Two neighbouring 2 V traction cells stand on either side of a 9 mm gap and must be joined in series. Their poles are 22 mm in diameter, level with each other and nominally 72 mm apart, but the cells shift and swell, so each may be 2 mm out of place. An M8 bolt with a flat washer of 20 mm clamps the link to each pole with 7.5 kN. The current is 90 A in steady driving and 132 A at peak. The air may be damp and slightly acid, and the link comes off whenever a cell is renewed. About 240 are used each year.

The joint needs low resistance and must fit poles that are never quite in place. I use a flat copper strip, 3 mm thick and 26 wide with round ends, 102 long, laser cut and then tinned against corrosion at the contacts.

Each end has a slot 9 x 13 instead of a round hole, so a bolt can shift 2.5 mm either way along the link. The narrowest section, beside a slot, is 17 x 3 = 51 mm², which carries the peak at 2.6 A/mm².

The slot costs clamping area. Under the 20 mm washer 214 mm² of copper remains, and 7.5 kN on it makes 35 MPa, low enough for soft copper. The 26 mm width covers the whole pole and leaves 3 mm beyond the washer.

The part in CadQuery (millimetres):

```python
"""Lane link. It bridges the lane, the 9 mm gap between the two cells."""

import cadquery as cq

CLEAR = {3: 3.4, 4: 4.5, 5: 5.5, 6: 6.6, 8: 9, 10: 11, 12: 13.5, 16: 18}
cell_y = 171
cell_gap = 2
pole_y = 55
link_t = 3
link_play = 4
lane_w = 9
link_span = cell_y + cell_gap - 2 * pole_y

span = link_span + lane_w

link = (
    cq.Workplane("XY")
    .slot2D(span + link_play + 26, 26)
    .extrude(link_t)
    .cut(
        cq.Workplane("XY")
        .pushPoints([(-span / 2, 0), (span / 2, 0)])
        .slot2D(link_play + CLEAR[8], CLEAR[8])
        .extrude(link_t)
    )
)

result = link
```
